This part mounts a 3.5 kW servo motor on its machine and holds the front bearing. Measured from the mounting face toward the motor, the machine offers a bore for a 114.3 h7 pilot 3 mm high, and four M12 on a 200 mm circle at 45°, within a 176 mm square. A 40 x 80 x 18 bearing starts at 9 mm. A 109 mm front cover seats near 6.5 mm with four M5 on a 96 mm circle at 45°. The motor's frame meets the part at 18 mm with a 165 mm bore, and four M8 on a 184 mm circle at 30, 120, 210 and 300°, whose heads must lie below the mounting face. Angles run anticlockwise from the right, as seen from the motor. Windings begin at 20 mm between radii 58.5 and 78.5, and the rotor at 32 mm. The bearing brings 4.4 kN radially and 980 N axially. The frame joint must be watertight at about 115 °C; 6,000 are needed a year.

The bearing load should reach the machine by the shortest way, so pilot, bearing seat and mounting face are all in one piece. I choose A356, gravity die cast: the corners are about 18 mm thick, and pressure casting would trap gas there. Chills cool those corners.

The bearing sits in an 80.01 mm bore inside a hub with a 5 mm wall; 4.4 kN over 80 x 18 mm is only 3 MPa. A 3.5 mm shoulder at 27 mm takes the axial push. The hub ends at 30.5 mm, 1.5 mm short of the rotor. Round it the floor behind the front cover is 5 mm thick; farther out the casting is hollowed to a 6 mm web for the windings, with eight ribs to stiffen both.

The notches are 11.5 mm deep, so an M8 head and its spring washer, 10 mm together, stay below the face. A 164.94 mm spigot centres the frame. Its groove leaves 1.2 mm for a 1.5 mm O-ring, a squeeze of 20%. Seats, faces and the groove are turned.

The part in build123d (millimetres):

```python
"""Flange."""

import math
from functools import cache
from build123d import *

SPIGOT_PLAY = 0.06  # off the housings' spigots
LEAD = 0.5  # lead-in chamfer
EDGE_BREAK = 0.4  # chamfer on the housings' cut edges that a hand meets
STOCK = 1.2
CORE_DRAFT = 2.5
PITCH = {2.5: 0.45, 3: 0.5, 4: 0.7, 5: 0.8, 6: 1, 8: 1.25}
TAP_DRILL = {2.5: 2.05, 3: 2.5, 4: 3.3, 5: 4.2, 6: 5, 8: 6.8}
CLEAR = {2.5: 2.9, 3: 3.4, 4: 4.5, 5: 5.5, 6: 6.6, 8: 9}
SPIGOT_D = 165
SPIGOT_L = 4.5
GROOVE_FROM = 1.2
GROOVE_W = 2
GROOVE_DEPTH = 1.2
FLANGE_T = 18
FLANGE_SIDE, FLANGE_CORNER_D, FLANGE_DRAFT = 176, 230, 1.2
MOUNT_R, MOUNT_D, MOUNT_ANGLES = 100, 13.5, (45, 135, 225, 315)
PILOT_D, PILOT_H = 114.3, 3
BOLT_R, BOLT_ANGLES, SIDE_BOLT_ANGLES, FREE_LOBES = 92, (30, 120, 210, 300), (150, 330), (60, 240)
FLANGE_NOTCH_W, FLANGE_NOTCH_DEPTH = 21, 11.5
RECESS_D, RECESS_Z = 109.5, 6.5  # room for the front cover
FLANGE_WEB, FLANGE_STEP_R, FLANGE_STEP_Z, FLANGE_HUB_R, FLANGE_HUB_Z, FLANGE_BORE_R = 6, 59.5, 11.5, 45, 30.5, 36
ROOM_R, RIB_W, LOBE_POCKET_D = 79.5, 3.5, 10.5  # room for the end windings, ribs and cored pockets
FRONT_SCREW_R = 48
FRONT_TAP = 10.5
EDGE_R = 1.5
FRONT_BEARING, FRONT_BEARING_Z = (40, 80, 18, 52.5, 68), 9  # 6208
FRONT_SEAT_PLAY = 0.01
SEAT_CORNER = 0.5
UP = (Align.CENTER, Align.CENTER, Align.MIN)
DOWN = (Align.CENTER, Align.CENTER, Align.MAX)
FLIP = Rot(180, 0, 0)


def polar(r, angle):
    return r * math.cos(math.radians(angle)), r * math.sin(math.radians(angle))


def circle_of(r, angles, z=0):
    return [Pos(*polar(r, a), z) for a in angles]


def lean(depth, angle=CORE_DRAFT):
    return depth * math.tan(math.radians(angle))


def section(points, rounded=(), radius=1.5):
    """Half section (r, z) to revolve; the corners whose numbers are in rounded get the radius."""
    with BuildSketch() as sketch:
        with BuildLine():
            Polyline(*points, close=True)
        make_face()
        if rounded:
            fillet([sketch.vertices().sort_by_distance((*points[i], 0))[0] for i in rounded], radius)
    return Plane.XZ * sketch.sketch


def stock_over(contour, way):
    """What the lathe takes off a contour that looks along way."""
    far = way * (max(way * z for _, z in contour) + 2)
    return section([*contour, (contour[-1][0], far), (contour[0][0], far)])


def spigot(d, face, way, reach):
    """Contour of a spigot's tip, lead-in and seat, and of the joint face out to reach."""
    r, tip = (d - SPIGOT_PLAY) / 2, face + way * SPIGOT_L
    return [(r - SPIGOT_L, tip), (r - LEAD, tip), (r, tip - way * LEAD), (r, face), (reach, face)]


def spigot_groove(d, face, way, depth=GROOVE_DEPTH):
    """Corners of a spigot's O-ring groove."""
    near, far = face + way * GROOVE_FROM, face + way * (GROOVE_FROM + GROOVE_W)
    return [(d / 2 - depth, near), (d / 2 - depth, far), (d / 2 + 1, far), (d / 2 + 1, near)]


def cast_ring(outer, inner, root, tip):
    """Section of a ring that stands from root to tip, with draft on both walls."""
    h = abs(tip - root)
    return section([(inner, tip), (outer, tip), (outer + lean(h), root), (inner - lean(h), root)])


def clipped_square(half, corner_r, blend=EDGE_R):
    with BuildSketch() as sketch:
        Rectangle(2 * half, 2 * half)
        Circle(corner_r, mode=Mode.INTERSECT)
        fillet(sketch.vertices(), blend)
    return sketch.sketch


def tapped(d, depth):
    """A blind tapped hole that goes down from z = 0: thread, run-out and drill point."""
    r, floor = TAP_DRILL[d] / 2, depth + 2 * PITCH[d]
    with BuildPart() as hole:
        revolve(section([(0, 0), (d / 2, 0), (d / 2, -depth), (r, -depth), (r, -floor), (0, -floor - lean(r, 20))]), Axis.Z)
    return hole.part


def core_pin(d, depth):
    """A cored hole that goes down from z = 0."""
    with BuildPart() as pin:
        Cone(d / 2 - lean(depth), d / 2, depth, align=DOWN)
    return pin.part


def face_at(part, z):
    """The largest flat face at that height."""
    return part.faces().filter_by(Plane.XY).filter_by_position(Axis.Z, z - 0.01, z + 0.01).sort_by(SortBy.AREA)[-1]


def bearing_seat(bearing, play, mouth, floor, shoulder_r):
    r = (bearing[1] + play) / 2
    return [(r + LEAD, mouth), (r, mouth + LEAD), (r, floor - SEAT_CORNER), (r - SEAT_CORNER, floor), (shoulder_r, floor)]


FLANGE_FRONT = [(RECESS_D / 2 - 2, -PILOT_H), (PILOT_D / 2 - LEAD, -PILOT_H), ((PILOT_D - 0.01) / 2, LEAD - PILOT_H), ((PILOT_D - 0.01) / 2, 0), (FLANGE_CORNER_D / 2 + 1, 0)]
FLANGE_BORE = [(RECESS_D / 2 + EDGE_BREAK, -PILOT_H), (RECESS_D / 2, EDGE_BREAK - PILOT_H), (RECESS_D / 2, RECESS_Z),
               *bearing_seat(FRONT_BEARING, FRONT_SEAT_PLAY, RECESS_Z, FRONT_BEARING_Z + FRONT_BEARING[2], FRONT_BEARING[4] / 2)]
FLANGE_REAR = spigot(SPIGOT_D, FLANGE_T, 1, FLANGE_CORNER_D / 2 + 1)


def flange_notches():
    """Notches for the bolt heads."""
    x, y = polar(BOLT_R, BOLT_ANGLES[0])
    with BuildSketch() as sketch:
        with PolarLocations(0, 4):
            with Locations((x + FLANGE_NOTCH_W / 2, y)):
                SlotCenterToCenter(FLANGE_NOTCH_W, FLANGE_NOTCH_W)
    return sketch.sketch


@cache
def flange_casting():
    back, nose, tip = FLANGE_T + STOCK, -PILOT_H - STOCK, FLANGE_T + SPIGOT_L + STOCK
    recess_r, bore_r, shoulder = RECESS_D / 2 - STOCK, FRONT_BEARING[1] / 2 - STOCK, FRONT_BEARING_Z + FRONT_BEARING[2] - STOCK
    with BuildPart() as casting:
        extrude(Plane.XY.offset(back) * clipped_square(FLANGE_SIDE / 2, FLANGE_CORNER_D / 2), amount=-back - STOCK, taper=FLANGE_DRAFT)
        revolve(cast_ring(PILOT_D / 2 + STOCK, recess_r - 1, -STOCK, nose), Axis.Z)
        revolve(cast_ring(SPIGOT_D / 2 + STOCK, ROOM_R - 1, back, tip), Axis.Z)
        Cylinder(FLANGE_HUB_R + 2, FLANGE_HUB_Z, align=UP)
        # room for the end windings, round the bearing's hub
        revolve(section([(FLANGE_HUB_R, FLANGE_HUB_Z), (FLANGE_HUB_R + lean(FLANGE_HUB_Z - FLANGE_STEP_Z), FLANGE_STEP_Z), (FLANGE_STEP_R, FLANGE_STEP_Z), (FLANGE_STEP_R + 0.5, FLANGE_WEB),
                         (ROOM_R - lean(tip - FLANGE_WEB), FLANGE_WEB), (ROOM_R, tip), (ROOM_R, FLANGE_HUB_Z)], (1, 2, 3, 4)), Axis.Z, mode=Mode.SUBTRACT)
        with BuildSketch(Plane.XY.offset(FLANGE_WEB)):  # ribs
            with PolarLocations((FLANGE_HUB_R + ROOM_R) / 2 + 0.5, 8, 22.5):
                Rectangle(ROOM_R - FLANGE_HUB_R + 1, RIB_W + 1)
        extrude(amount=FLANGE_STEP_Z - FLANGE_WEB + 3, taper=4)
        with Locations(*circle_of(FRONT_SCREW_R, MOUNT_ANGLES, FLANGE_STEP_Z)):  # bosses for the front cover's screws
            Cone(6, 6 - lean(10), 10, align=UP)
        # recess and bearing bore, as cored
        revolve(section([(0, nose), (recess_r, nose), (recess_r - lean(RECESS_Z - STOCK - nose, 3), RECESS_Z - STOCK), (bore_r, RECESS_Z - STOCK), (bore_r - lean(shoulder - RECESS_Z, 2.2), shoulder),
                         (FLANGE_BORE_R + 0.3, shoulder), (FLANGE_BORE_R, FLANGE_HUB_Z), (0, FLANGE_HUB_Z)]), Axis.Z, mode=Mode.SUBTRACT)
        extrude(Plane.XY.offset(-STOCK) * flange_notches(), amount=FLANGE_NOTCH_DEPTH + STOCK, taper=3, mode=Mode.SUBTRACT)
        with Locations(*circle_of(MOUNT_R, MOUNT_ANGLES, back)):
            add(core_pin(MOUNT_D - 2 * STOCK, back + STOCK), mode=Mode.SUBTRACT)
        with Locations(*circle_of(BOLT_R, SIDE_BOLT_ANGLES + FREE_LOBES, back)):
            add(core_pin(LOBE_POCKET_D, back - FLANGE_WEB), mode=Mode.SUBTRACT)
    return casting.part


with BuildPart() as flange:
    add(flange_casting())
    revolve(stock_over(FLANGE_FRONT, -1), Axis.Z, mode=Mode.SUBTRACT)
    revolve(stock_over(FLANGE_BORE, -1), Axis.Z, mode=Mode.SUBTRACT)
    revolve(stock_over(FLANGE_REAR, 1), Axis.Z, mode=Mode.SUBTRACT)
    revolve(section(spigot_groove(SPIGOT_D, FLANGE_T, 1)), Axis.Z, mode=Mode.SUBTRACT)
    with Locations(*circle_of(MOUNT_R, MOUNT_ANGLES, FLANGE_T), *[p * FLIP for p in circle_of(MOUNT_R, MOUNT_ANGLES)]):
        CounterSinkHole(MOUNT_D / 2, MOUNT_D / 2 + EDGE_BREAK, FLANGE_T, 90)
    with Locations(*circle_of(BOLT_R, BOLT_ANGLES)):
        Hole(CLEAR[8] / 2)
    with Locations(*[p * FLIP for p in circle_of(FRONT_SCREW_R, MOUNT_ANGLES, RECESS_Z)]):
        add(tapped(5, FRONT_TAP), mode=Mode.SUBTRACT)
    for z in (0, FLANGE_T):
        chamfer(face_at(flange.part, z).outer_wire().edges(), EDGE_BREAK)

result = flange.part
```
